Four ribs brace the two upright walls of a robot's steel chassis and carry its outer covers. One part should fit all four corners. About 400 are needed a year.

Datum at one corner: x from the wall's outer face, y from the seam between side cover (y < 0) and end cover (y > 0), z from the floor plate's top.
- The covers' inner face is at x = 176.5. M4 screws pass it at y = ±15, z = 37 and 194.
- The lid's underside is at z = 231, with an M4 screw at x = 150, y = 16.
- At the front corners, lugs stand on the floor up to y = 0, from x = 48 to 88. A 6 mm hexagon key must reach their pivot screw from outside, at y = −20, z = 19.
- A castor's well begins at y = 90.
- On a side slope of 1 in 12 the four ribs share about 70 N at the walls' top.

The rib must join wall, floor, lid and two covers, so it is a shallow tray: a web across the gap with flanges on three sides. It is laser-cut and bent from 4 mm S235, welded to wall and floor, and powder-coated.

The web stands at y = 30. From there a 60 mm outer flange reaches equally far to both sides of the seam and takes the screws of both covers. The top and bottom flanges are 28 mm deep and so stop 2 mm short of the pivot lugs. The sheet is thick enough to hold M4 threads directly.

Everything is symmetrical about mid-height: both flanges have the lid's thread, and there are two 12 mm key holes, at z = 19 and 212. Turned over, the same rib fits the opposite corner, and one blank does for all four.

The load is light, so the web has a 110 × 160 mm opening. The frame left round it is still over 30 mm wide.

The model, in build123d:

```python
"""Chassis rib. Drawn about its middle height, with its web on y = 0 and x from the robot's middle: the brief's datum lies at (122, -30, -115.5).
Turned over, it serves the other corners."""

import math
from build123d import *

BOTH = (-1, 1)
BASE_W = 600
SKIRT_T = 1.5
FLOOR_Z, FLOOR_T, BASE_TOP, TOP_T = 29, 4, 266, 2
FLOOR_TOP, SKIRT_TOP = FLOOR_Z + FLOOR_T, BASE_TOP - TOP_T
SKIRT_SEAM = 170
SKIRT_SCREW_Z = (70, 227)
WALL_X = 122
RIB_Y, RIB_T, TOP_SCREW = 200, 4, (272, 186)
PIVOT_Y = -150
PIVOT_Z = 52
DOWN = (Align.CENTER, Align.CENTER, Align.MAX)
X = Vector(1, 0, 0)
Z = Vector(0, 0, 1)


def at(point, outward):
    """A place on a face, its z pointing out of the face."""
    return Plane(origin=tuple(point), z_dir=tuple(outward)).location


def moved_in(points, amounts):
    """The corners of a counter-clockwise polygon whose sides move inward; side k runs from corner k - 1 to corner k."""
    spots, out = [Vector(p[0], p[1]) for p in points], []
    normals = [Z.cross((spot - spots[k - 1]).normalized()) for k, spot in enumerate(spots)]
    for k, spot in enumerate(spots):
        a, b, da, db = normals[k], normals[(k + 1) % len(spots)], amounts[k], amounts[(k + 1) % len(spots)]
        det = a.X * b.Y - a.Y * b.X
        out.append((spot.X + (da * b.Y - db * a.Y) / det, spot.Y + (db * a.X - da * b.X) / det))
    return out


def tray(base, leaves, t, r, gap=0.0, relief=0.0):
    """A sheet with flanges. base: the corners of its outer face, counter-clockwise from outside. leaves[k]: the free corners of the flange on the side that ends
    at corner k, beginning at that end. gap keeps neighbouring flanges apart, relief their bends."""
    base = [Vector(p) for p in base]
    normal = (base[1] - base[0]).cross(base[2] - base[1]).normalized()
    plane, setbacks, ways = Plane(origin=base[0], x_dir=(base[1] - base[0]).normalized(), z_dir=normal), [0] * len(base), {}
    for k, free in leaves.items():
        u = (base[k] - base[k - 1]).normalized()
        reach = Vector(free[0]) - base[k]
        down = (reach - u * reach.dot(u)).normalized()
        ways[k] = (u, down, u.cross(normal).get_angle(down))
        setbacks[k] = (r + t) * math.tan(math.radians(ways[k][2]) / 2)
    flat = [plane.from_local_coords(p) for p in moved_in([tuple(plane.to_local_coords(p)) for p in base], setbacks)]
    solids = [Solid.extrude(Face(Wire.make_polygon(flat)), normal * -t)]
    for k, (u, down, angle) in ways.items():
        a, b, hinge = flat[k - 1] + u * relief, flat[k] - u * relief, Axis(flat[k] - normal * (r + t), u)
        solids.append(Solid.revolve(Face(Wire.make_polygon([a, b, b - normal * t, a - normal * t])), angle, hinge))
        shift, inward = u.cross(normal) * setbacks[k] + down * setbacks[k], u.cross(down)
        free = [Vector(p) - inward * inward.dot(Vector(p) - base[k]) for p in leaves[k]]
        free[0] -= u * gap * ((k + 1) % len(base) in leaves)
        free[-1] += u * gap * ((k - 1) % len(base) in leaves)
        solids.append(Solid.extrude(Face(Wire.make_polygon([a + shift, b + shift, *free])), inward * t))
    return solids[0].fuse(*solids[1:]).clean()


SKIRT_X = BASE_W / 2
RIB_H, RIB_MIDDLE = SKIRT_TOP - FLOOR_TOP, (SKIRT_TOP + FLOOR_TOP) / 2

x0, x1, h, wide = WALL_X, SKIRT_X - SKIRT_T, RIB_H / 2, 2 * (RIB_Y - SKIRT_SEAM)
with BuildPart() as part:
    add(tray([(x0, 0, -h), (x0, 0, h), (x1, 0, h), (x1, 0, -h)],
             {2: [(x1, -28, h), (x0, -28, h)], 3: [(x1, -wide, -h), (x1, -wide, h)], 0: [(x0, -28, -h), (x1, -28, -h)]}, RIB_T, RIB_T, 2 * RIB_T))
    with BuildSketch(Plane.XZ), Locations(((x0 + x1) / 2, 0)):
        RectangleRounded(110, 160, 20)
    extrude(amount=RIB_T, mode=Mode.SUBTRACT)
    with Locations(*(at((x1, SKIRT_SEAM - RIB_Y + i * 15, z - RIB_MIDDLE), X) for i in BOTH for z in SKIRT_SCREW_Z),
                   *(at((TOP_SCREW[0], TOP_SCREW[1] - RIB_Y, i * h), Z * i) for i in BOTH)):
        Cylinder(4 / 2, RIB_T, align=DOWN, mode=Mode.SUBTRACT)
    with Locations(*(at((x1, -PIVOT_Y - RIB_Y, i * (RIB_MIDDLE - PIVOT_Z)), X) for i in BOTH)):  # for the key of the pivot screw
        Hole(12 / 2, RIB_T)

result = part.part
```
